- Job: one of four posts that carry a bench instrument's deck above its sheet-metal floor and pass the weight to the feet.
- Above: the deck's flat underside. An M4 screw comes down through it and stands 8 mm out.
- Below: the floor's upper face, 103.5 mm under the deck. The M4 stud of a rubber foot comes up through the floor and stands 8.5 mm out, on the same axis.
- Load: instrument and plates weigh 150 N. On an uneven bench two posts may carry it all, 75 N each.
- Environment: indoors; spilled liquid may run past it.
- Needed: 1,600 a year.

The length is given: 103.5 mm between deck and floor. What is left to choose is the section and the material. I take 12 mm round 6061 bar, which needs only facing, chamfering and tapping at both ends on a lathe.

Strength doesn't decide the diameter. Beside the M4 thread there are still 100 mm² of metal, so 75 N gives less than 1 MPa. The 12 mm leave a wall of 4 mm round each thread and a broad, square seat against deck and floor.

Both threads are 11 mm deep, so neither the 8 mm of screw nor the 8.5 mm of stud can bottom before the joint is tight. The two ends are alike, and the post can't be fitted upside down. Chamfers of 0.5 mm take off the sharp rims. Bare aluminium stands the odd spill.

The part in FreeCAD (millimetres):

```python
"""Leg."""

import FreeCAD as App
import Part
from FreeCAD import Vector

CORE = {2.5: 2.05, 3: 2.5, 4: 3.3}  # tap drills
DECK_Z = 120
DECK_T = 8
FOOT_H = 7
SHEET = 1.5
FLOOR_Z = FOOT_H - DECK_Z
LEG_D, LEG_L = 12, -DECK_T - FLOOR_Z - SHEET
Z = Vector(0, 0, 1)


def tapped(shape, point, way, m, depth):
    """Blind threads, with the tap drill's run-out."""
    drill = Part.makeCylinder(CORE[m] / 2, depth + m / 2, point, way)
    thread = Part.makeCylinder(m / 2, depth, point, way)
    return shape.cut(drill).cut(thread)


leg = Part.makeCylinder(LEG_D / 2, LEG_L)
leg = leg.makeChamfer(0.5, [e for e in leg.Edges if isinstance(e.Curve, Part.Circle)])
leg = tapped(leg, Vector(0, 0, 0), Z, 4, 11)
leg = tapped(leg, Vector(0, 0, LEG_L), -Z, 4, 11)

result = leg
Part.show(result)
```
